This plate closes the arm clamp of a six-rotor drone from below. Datum: the centre, x to the drone's left, y to the rear, z up, in mm.

- Arms, 32 wide, lie on it every 60° from 0°. M3 bolts come from above at 55, 64, 73 and 113 out, and at 140 out, 11 to each side.
- Spacers with M3 bolts from above: R 93, midway between arms.
- Feet, 12 across: R 103, under each arm.
- M3 screws from below: R 93 at 0° and 180°; also pairs 32 apart, on lines 107 out at 30°, 150° and 270°.
- 2.9 mm screws from below: midway in each pair, and at (±12, 107).
- Screws above it to reach: a 30.5 square; (59, -23) and (81, -23) from each arm; (59, 31) and (79, 31).

One arm's outer bolts pull up 187 N; its inner end presses down 141 N. Cooling air enters here. 300 a year.

The plate must be stiff, light and full of holes, so it is 3 mm carbon-epoxy plate, drilled and routed.

The bolts come from above and nobody should have to hold a loose nut under each, so their 42 holes are 4.2 mm, for press nuts. Screws from below get 3.2 mm holes.

The outline is a hexagon, 113 mm from centre to side. That leaves 4.4 mm of edge outside the holes on the 107 mm line. Under each arm a lobe runs out to 148 mm. It is 35 mm wide at its tip, so it covers the 32 mm arm and leaves 5.9 mm beyond the outer nut holes. A 15 mm radius blends each lobe into the hexagon.

A 52 mm centre hole uncovers the square of four screws. Six 30 mm vents at R 64 stay 1 mm clear of the arms; they let in air and also the driver for the inner screws. Seven 7 mm holes reach the outer ones.

The part in build123d (millimetres):

```python
"""Bottom plate."""

from math import cos, radians, sin
from build123d import *

ARMS = 6
SECTOR = 360 / ARMS
PLATE_T = 3
BOTTOM_OUTLINE = (113, 116, 148, 17.5, 15)
CORNER_R = 2
M3_CLEAR = 3.2
PRESS_NUT_HOLE = 4.2
ROOT_BOLTS = [(140, 11), (140, -11), (113, 0), (73, 0), (64, 0), (55, 0)]
SPACER_R = 93
SHORT_STANDOFF_R, SHORT_STANDOFF_ARMS = 93, (0, 3)
LONG_STANDOFF_R, LONG_STANDOFF_PITCH = 107, 32
ANTENNA_SIDES, NOSE_SIDE = (30, 150), 270
ACCESS_D = 52
DRIVER_D = 7
VENT_D = 30
VENT_R = 64
ESC_AT = (70, -16)
ESC_SCREWS = [(-11, -7), (11, -7)]
VTX_AT = (69, 21)
VTX_HOLES = 20
VTX_SCREWS = [(x * VTX_HOLES / 2, VTX_HOLES / 2) for x in (-1, 1)]
HOLDER_SCREWS = [(-12, 107), (12, 107)]


def turned(points, angle):
    """Points of the plan, turned about the centre."""
    c, s = cos(radians(angle)), sin(radians(angle))
    return [(x * c - y * s, x * s + y * c) for x, y in points]


def round_the_frame(points, start=0):
    return [p for k in range(ARMS) for p in turned(points, start + SECTOR * k)]


def shifted(points, by):
    return [(x + by[0], y + by[1]) for x, y in points]


ROOT_HOLES = round_the_frame(ROOT_BOLTS)
SPACER_HOLES = round_the_frame([(SPACER_R, 0)], SECTOR / 2)
SHORT_STANDOFF_HOLES = [turned([(SHORT_STANDOFF_R, 0)], SECTOR * k)[0] for k in SHORT_STANDOFF_ARMS]
LONG_STANDOFF_HOLES = [p for side in (*ANTENNA_SIDES, NOSE_SIDE) for p in turned([(LONG_STANDOFF_R, s * LONG_STANDOFF_PITCH / 2) for s in (-1, 1)], side)]
ESC_HOLES = round_the_frame(shifted(ESC_SCREWS, ESC_AT))
VTX_PLATE_HOLES = shifted(VTX_SCREWS, VTX_AT)
DRIVER_HOLES = ESC_HOLES[1::2] + VTX_PLATE_HOLES[1:]  # the inner screws are reached through the vents
BRACKET_HOLES = [turned([(LONG_STANDOFF_R, 0)], side)[0] for side in (*ANTENNA_SIDES, NOSE_SIDE)]
VENT_HOLES = round_the_frame([(VENT_R, 0)], SECTOR / 2)


def holes(points, diameter):
    """Through holes along z, in the part that is being built."""
    with Locations(*points):
        Hole(diameter / 2)


def plate_outline(apothem, lobe_start, lobe_end, lobe_half, blend):
    """A hexagon with a lobe under each arm."""
    half = (apothem - lobe_start * cos(radians(SECTOR / 2))) / sin(radians(SECTOR / 2))
    with BuildSketch() as outline:
        Polygon(*round_the_frame([(lobe_start, -half), (lobe_end, -lobe_half), (lobe_end, lobe_half), (lobe_start, half)]), align=None)
        feet, tips = outline.vertices().group_by(lambda v: Vector(v).length > lobe_end)
        fillet(feet, blend)
        fillet(tips, CORNER_R)
    return outline.sketch


with BuildPart() as plate:
    extrude(plate_outline(*BOTTOM_OUTLINE), PLATE_T, dir=(0, 0, 1))
    holes(ROOT_HOLES + SPACER_HOLES, PRESS_NUT_HOLE)
    holes(SHORT_STANDOFF_HOLES + LONG_STANDOFF_HOLES + HOLDER_SCREWS + BRACKET_HOLES, M3_CLEAR)
    holes(DRIVER_HOLES, DRIVER_D)
    holes([(0, 0)], ACCESS_D)
    holes(VENT_HOLES, VENT_D)

result = plate.part
```
